A robot that tows carts across dry indoor concrete depends on the grip of its two driven wheels. We need their treads, 600 a year. Each goes on a steel hub with a plain rim 126 mm in diameter and 45 mm wide, and the axle must stand 75 mm above the floor. A wheel carries 550 N, twice that on a bump, and has to pull with up to 350 N at speeds of up to 47 m/min. It also steers by turning on the spot, and it drives both ways.

Pulling 350 N with 550 N on the wheel needs a friction of 350 / 550 = 0.64. Polyurethane would wear longer but grips less surely on dry concrete, so the tread is natural rubber of 75 Shore A, for which I count on about 0.8. Wet floors are outside that figure.

It is solid, since a puncture would stop the robot and let the axle sink. Rim and axle height leave 12 mm of rubber, 150 mm across the tread.

The rubber is pressed and vulcanised straight onto the hub. The bond covers the whole rim, pi x 126 x 45 = 17,800 mm², so 350 N of pull is a very small shear. The mould parts at the middle of the width.

Both outer edges are rounded by 4 mm, because a sharp edge would scuff and tear when the wheels turn on the spot.

The part in CadQuery (millimetres):

```python
"""Tyre. Solid rubber of 75 Shore A, vulcanised onto the hub: it grips a dry floor with about 0.8.
z runs along the axle from the middle between the two wheels, so the middle of the tyre's width is at z = 130."""

import cadquery as cq

WHEEL_D, WHEEL_W, TRACK, RIM_D = 150, 45, 260, 126

WHEEL_Y = (TRACK - WHEEL_W) / 2, (TRACK + WHEEL_W) / 2

tyre = (
    cq.Workplane("XY", origin=(0, 0, WHEEL_Y[0]))
    .circle(WHEEL_D / 2)
    .extrude(WHEEL_W)
    .faces("<Z or >Z")
    .edges()
    .fillet(4)
    .cut(cq.Workplane("XY", origin=(0, 0, WHEEL_Y[0])).circle(RIM_D / 2).extrude(WHEEL_W))
)

result = tyre
```
